- Closes the underside of a micro servo and guards the motor's tail.
- Datum: centre of the joint face, Z 0, output toward +X. The body above is 13.5 × 6.0; three tabs reach 0.6 down inside a 12.5 × 5.0 opening.
- Motor Ø4 at (−4.15, −0.41), held above, ends at Z −7; solder tags to Z −7.5. Two Ø0.3 wires return up to the board.
- Board 8.2 × 4.9, centre X 2.05, underside Z −0.2, to be clamped upward.
- Latch tongue on the +X end: 1.6 wide, outer face X 6.65, 3.0 long, with a 0.4 barb catching at Z −2.45. It must be releasable.
- Three Ø0.6 lead wires leave side by side at +X.
- Screw Ø0.8 × 12, head Ø1.6, at (−5.95, 2.15); its tip must reach Z +7.95.
- Bay: 15 × 6.5, down to Z −10.
- Dry use, 300,000 a year, tools without slides.

Only the motor needs depth, so the floor stops at Z −4.3 and a Ø5.1 tube carries on to −8.4. A 3.2 wide duct beside it brings the motor wires up.

The tube's bore is 4.2, clear of the motor, because the body above already locates it. A second location would fight the first. A ledge 0.15 behind the motor's rim stops it backing out.

PA6 fills these thin walls. The part draws along Z. A 2.0 × 1.6 lead notch lets the tool reach the barb's pocket, and later lets a pin free the latch. The pocket is deeper than the end wall, so a pad 3.0 wide stands 0.6 out around it.

Four ribs support the board. Their small ridges crush, by 0.125 under a 0.6 board, by 0.225 under one 0.1 too thick and by 0.025 under one 0.1 too thin. That takes ridges 0.28 high: at 0.2, on the same ribs, the thin board would lie 0.055 loose. Their flanks stand at 70°, because at 60° a ridge 0.3 wide comes to a point at 0.26.

The screw head seats at Z −4.05, which puts the tip of a 12 mm screw at +7.95. A scallop down the tube gives the driver a straight path.

The part in FreeCAD (millimetres):

```python
"""Bottom cover. The joint face lies at Z -6 here, so every height is 6 lower than in the brief; the middle case is the body above."""

import math
import FreeCAD as App
import Part
from FreeCAD import Vector


def polar(centre, radius, angle):
    return (centre[0] + radius * math.cos(math.radians(angle)), centre[1] + radius * math.sin(math.radians(angle)))


LENGTH, WIDTH, CORNER_R = 13.5, 6.0, 0.3
MIDDLE_H = 6.0
BOTTOM_H = 4.3
HOUSING_H = 4.1
WALL, INNER_R = 0.5, 0.15
DRAFT = 0.5
LEAD_IN = 0.1  # widens the mouth of the board's rebate
SLOPE = math.tan(math.radians(DRAFT))
END, SIDE = LENGTH / 2, WIDTH / 2
ROOM_END, ROOM_SIDE = END - WALL, SIDE - WALL
SEAM_Z = -MIDDLE_H
BASE_Z = SEAM_Z - BOTTOM_H
HOUSING_Z = BASE_Z - HOUSING_H
EDGE_R = 0.1
SLIP = 0.02
GAP, ROOM = 0.05, 0.15
CRUSH = 0.125  # how far the ridges stand into a board of nominal thickness
MESHES = [(0.15, 9, 20), (0.15, 9, 30), (0.15, 10, 30), (0.15, 11, 29), (0.2, 9, 21)]
CENTRES = [m * (pinion + wheel) / 2 for m, pinion, wheel in MESHES]
END_PLAY = 0.1
OUTPUT_INSET, FIRST_PIN_BEARING, MOTOR_BEARING = 3.2, 166, 211
OUTPUT_AT = (END - OUTPUT_INSET, 0.0)
MAIN_PIN_AT = polar(OUTPUT_AT, CENTRES[4], 180)
FIRST_PIN_AT = polar(MAIN_PIN_AT, CENTRES[1], FIRST_PIN_BEARING)
MOTOR_AT = polar(FIRST_PIN_AT, CENTRES[0], MOTOR_BEARING)  # in the housing
SCREW_CLEAR_D = 0.9
TOP_SCREW_AT = (5.95, -2.15)
BOTTOM_SCREW_AT = (-TOP_SCREW_AT[0], -TOP_SCREW_AT[1])
SCREW_SINK = 0.25
MOTOR_L = 10.0
MOTOR_Z = -3.0
PAD_W, PAD_H, PAD_RUN_OUT, NOTCH_W, NOTCH_H = 3.0, 0.6, 0.9, 2.0, 1.6
BAND_DEPTH = 0.1
TONGUE_W = 1.6
TONGUE_L = 3.0
BARB = 0.4
BARB_H = 0.55
TONGUE_Z = SEAM_Z - TONGUE_L
TONGUE_X = END - BAND_DEPTH
HOUSING_D = 5.1
DUCT_W, DUCT_X = 3.2, -0.9
SCALLOP_D, SLIT_W, SLIT_SHORT, DUCT_SLIT_X, DUCT_SLIT_W = 1.85, 0.85, 0.3, -2.1, 0.3
HOUSING_BORE_D, LEDGE_BORE_D, HOUSING_LEAD_IN = 4.2, 3.4, 0.25  # the bore clears the motor, which only the middle case locates
BOARD_L = 8.2
BOARD_W = 4.9
BOARD_T = 0.6
BOARD_X, BOARD_SINK, BOARD_SIDE_PLAY, BOARD_END_PLAY = 2.05, 0.4, 0.15, 0.1  # it lies so deep in a rebate of the middle case
BOARD_Z = SEAM_Z + BOARD_SINK - BOARD_T
RIB_W, RIDGE_W, RIDGE_H = 0.6, 0.3, 0.28  # ridges on the cover's ribs crush by 0.025 to 0.225, for a board 0.1 too thin to 0.1 too thick
RIBS = [(-1.0, 0.35), (ROOM_END - RIB_W / 2, 0.5)]  # X, and how far each stands off the side wall


def rectangle(centre, length, width, z, radius=0):
    """A level rectangle about its centre, with round corners if it has a radius."""
    x, y = length / 2 - radius, width / 2 - radius
    signs = [(1, 1), (-1, 1), (-1, -1), (1, -1)]
    points = [Vector(centre[0] + i * x, centre[1] + j * y, z) for i, j in signs]
    if not radius:
        return Part.makePolygon(points + points[:1])
    arcs = [Part.makeCircle(radius, p, Vector(0, 0, 1), 90 * n, 90 * n + 90) for n, p in enumerate(points)]
    edges = []
    for arc, following in zip(arcs, arcs[1:] + arcs[:1]):
        edges += [arc, Part.makeLine(arc.valueAt(arc.LastParameter), following.valueAt(following.FirstParameter))]
    return Part.Wire(edges)


def drafted_block(centre, length, width, z, height, draft=DRAFT, radius=0):
    """A block from z up or down by height, its sides leaning inward by the draft."""
    inset = abs(height) * math.tan(math.radians(draft))
    start = rectangle(centre, length, width, z, radius)
    end = rectangle(centre, length - 2 * inset, width - 2 * inset, z + height, radius - inset if radius else 0)
    return Part.makeLoft([start, end], True, True)


def round_bottom(shape, radius):
    """Fillets the edges of the lowest face."""
    z = min(v.Z for v in shape.Vertexes)
    return shape.makeFillet(radius, [e for e in shape.Edges if abs(e.CenterOfMass.z - z) < 1e-4])


def prism(points, reach, y=0):
    """A profile of X and Z, extruded by reach to both sides of y."""
    corners = [Vector(x, y - reach, z) for x, z in points]
    return Part.Face(Part.makePolygon(corners + corners[:1])).extrude(Vector(0, 2 * reach, 0))


def rib_outline(z):
    """The four ribs between which the middle case and the cover hold the board."""
    return [
        Part.Face(rectangle((x, y), RIB_W, 2 * stand_off, z))
        for x, stand_off in RIBS
        for y in (-ROOM_SIDE, ROOM_SIDE)
    ]


def board_rebate(z):
    """The room for the board's edges, from the seam to height z; its mouth is a lead-in."""
    edge = BOARD_W / 2 + BOARD_SIDE_PLAY
    reach = BOARD_L / 2 + BOARD_END_PLAY - SLIP
    wall = [(edge + LEAD_IN, SEAM_Z), (edge, SEAM_Z + math.copysign(2 * LEAD_IN, z - SEAM_Z)), (edge, z)]
    points = [Vector(BOARD_X - reach, y, height) for y, height in wall + [(-y, height) for y, height in wall[::-1]]]
    return Part.Face(Part.makePolygon(points + points[:1])).extrude(Vector(2 * reach, 0, 0))


def bottom_cover_skin():
    duct_l = DUCT_X - MOTOR_AT[0]
    duct = drafted_block((MOTOR_AT[0] + duct_l / 2, MOTOR_AT[1]), duct_l, DUCT_W, BASE_Z + WALL, -HOUSING_H - WALL, radius=CORNER_R)
    duct = round_bottom(duct, 2 * EDGE_R)

    tube = Part.makeCone(HOUSING_D / 2 - (HOUSING_H + WALL) * SLOPE, HOUSING_D / 2, HOUSING_H + WALL, Vector(*MOTOR_AT, HOUSING_Z))
    tube = round_bottom(tube, 2.5 * EDGE_R)

    pad = drafted_block((END, 0), 2 * PAD_H, PAD_W, SEAM_Z, -BOTTOM_H, radius=2 * EDGE_R)
    # the pad runs out toward the base
    pad = pad.cut(prism([(END - CORNER_R, BASE_Z), (END + PAD_H, BASE_Z), (END + PAD_H, BASE_Z + PAD_RUN_OUT)], PAD_W))

    skin = drafted_block((0, 0), LENGTH, WIDTH, SEAM_Z, -BOTTOM_H, radius=CORNER_R)
    skin = round_bottom(skin, 2 * EDGE_R)
    skin = skin.fuse([duct, tube, pad]).removeSplitter()

    # the screw's seat, open to the corner, and a scallop down the housing for the driver
    x, y = BOTTOM_SCREW_AT
    seat_z, depth = BASE_Z + SCREW_SINK, HOUSING_H + 1
    scallop = Part.makeCone(SCALLOP_D / 2 + depth * SLOPE, SCALLOP_D / 2, depth, Vector(x, y, seat_z - depth))
    corner = drafted_block((x - SCALLOP_D / 2, y + SCALLOP_D / 2), SCALLOP_D, SCALLOP_D, seat_z, -depth, -DRAFT)
    skin = skin.cut(scallop.fuse(corner).removeSplitter())

    # lead notch
    skin = skin.cut(Part.makeBox(2, NOTCH_W, NOTCH_H, Vector(ROOM_END - 0.1, -NOTCH_W / 2, BASE_Z)))
    # the barb's pocket, cored through the notch
    pocket_w = TONGUE_W + 2 * GAP
    skin = skin.cut(Part.makeBox(BARB + 0.13, pocket_w, BARB_H + END_PLAY, Vector(TONGUE_X - 0.1, -pocket_w / 2, TONGUE_Z)))
    return skin.removeSplitter()


def bottom_cover_room():
    """The room for the board, the motor's tail and its wires."""
    floor, tail, ledge = BASE_Z + WALL, HOUSING_Z + WALL, MOTOR_Z - MOTOR_L - ROOM
    duct_l, duct_w = DUCT_X - WALL - MOTOR_AT[0], DUCT_W - 2 * WALL

    # leads the motor's tail into the bore and its wires into the duct
    mouth_r = HOUSING_BORE_D / 2 + HOUSING_LEAD_IN
    mouth_l = duct_l + HOUSING_LEAD_IN
    funnel = Part.makeCone(mouth_r - WALL, mouth_r, WALL, Vector(*MOTOR_AT, floor - WALL))
    funnel = funnel.fuse(drafted_block((MOTOR_AT[0] + mouth_l / 2, MOTOR_AT[1]), mouth_l, duct_w + 2 * HOUSING_LEAD_IN, floor, -WALL, 45))
    funnel_end, funnel_side = ROOM_END - HOUSING_LEAD_IN, ROOM_SIDE - HOUSING_LEAD_IN
    funnel = funnel.common(Part.makeBox(2 * funnel_end, 2 * funnel_side, WALL, Vector(-funnel_end, -funnel_side, floor - WALL)))
    funnel = funnel.removeSplitter()

    room = drafted_block((0, 0), 2 * ROOM_END, 2 * ROOM_SIDE, SEAM_Z, floor - SEAM_Z, radius=1.5 * INNER_R)
    room = round_bottom(room, INNER_R)
    room = room.fuse(funnel).removeSplitter()
    column_r, column_h = SCREW_CLEAR_D / 2 + WALL, SEAM_Z - floor
    room = room.cut(Part.makeCone(column_r + column_h * SLOPE, column_r, column_h, Vector(*BOTTOM_SCREW_AT, floor)))
    # the pad behind the screw's seat stands solid in the funnel
    room = room.cut(Part.makeCylinder(SCALLOP_D / 2 + WALL, SCREW_SINK + WALL, Vector(*BOTTOM_SCREW_AT, floor - WALL)))

    rib_top = BOARD_Z + CRUSH - RIDGE_H
    room = room.fuse(board_rebate(rib_top)).removeSplitter()
    # ribs under the board, each with a crush ridge
    room = room.cut([rib.extrude(Vector(0, 0, floor - rib_top)) for rib in rib_outline(rib_top)])
    half, top_half = RIDGE_W / 2, RIDGE_W / 2 - RIDGE_H / math.tan(math.radians(70))
    for x, stand_off in RIBS:
        mid = x - RIDGE_W / 3
        ridge = [
            (mid - half, rib_top),
            (mid + half, rib_top),
            (mid + top_half, rib_top + RIDGE_H),
            (mid - top_half, rib_top + RIDGE_H),
        ]
        room = room.cut([prism(ridge, stand_off, y) for y in (-ROOM_SIDE, ROOM_SIDE)])
    room = room.removeSplitter()

    # a ledge under the motor's rim keeps it in its seat, and clears its tags however it is turned
    bore = Part.makeCone(HOUSING_BORE_D / 2, HOUSING_BORE_D / 2 + (SEAM_Z - ledge) * SLOPE, SEAM_Z - ledge, Vector(*MOTOR_AT, ledge))
    ledge_bore = Part.makeCylinder(LEDGE_BORE_D / 2, ledge - tail, Vector(*MOTOR_AT, tail))
    room = room.fuse([bore, ledge_bore]).removeSplitter()

    # wire duct
    room = room.fuse(drafted_block((MOTOR_AT[0] + duct_l / 2, MOTOR_AT[1]), duct_l, duct_w, floor, tail - floor)).removeSplitter()

    # the housing's two slits
    slit_z = floor + SCREW_SINK
    toward = math.degrees(math.atan2(BOTTOM_SCREW_AT[1] - MOTOR_AT[1], BOTTOM_SCREW_AT[0] - MOTOR_AT[0]))
    slit_l = math.dist(MOTOR_AT, BOTTOM_SCREW_AT) - SCALLOP_D / 2 + ROOM
    duct_slit_l = DUCT_W / 2 + LEAD_IN
    # the wide one runs on up the screw's column as a groove, so that the core draws
    for height, draft in [(tail + SLIT_SHORT - slit_z, DRAFT), (SEAM_Z - slit_z, -DRAFT)]:
        slit = drafted_block((MOTOR_AT[0] + slit_l / 2, MOTOR_AT[1]), slit_l, SLIT_W, slit_z, height, draft)
        slit = slit.rotated(Vector(*MOTOR_AT, 0), Vector(0, 0, 1), toward)
        duct_slit = drafted_block((DUCT_SLIT_X, MOTOR_AT[1] + duct_slit_l / 2), DUCT_SLIT_W, duct_slit_l, slit_z, height, draft)
        room = room.fuse([slit, duct_slit]).removeSplitter()

    # the tongue's way, with a lead-in for the barb
    way_x = TONGUE_X + SLIP
    way = [(ROOM_END - 0.1, SEAM_Z), (ROOM_END - 0.1, TONGUE_Z), (way_x, TONGUE_Z), (way_x, SEAM_Z - 0.5), (way_x + BARB, SEAM_Z)]
    room = room.fuse(prism(way, TONGUE_W / 2 + GAP)).removeSplitter()

    screw_hole = Part.makeCylinder(SCREW_CLEAR_D / 2, BOTTOM_H - SCREW_SINK, Vector(*BOTTOM_SCREW_AT, BASE_Z + SCREW_SINK))
    return room.fuse(screw_hole).removeSplitter()


cover = bottom_cover_skin().cut(bottom_cover_room()).removeSplitter()

result = cover
Part.show(result)
```
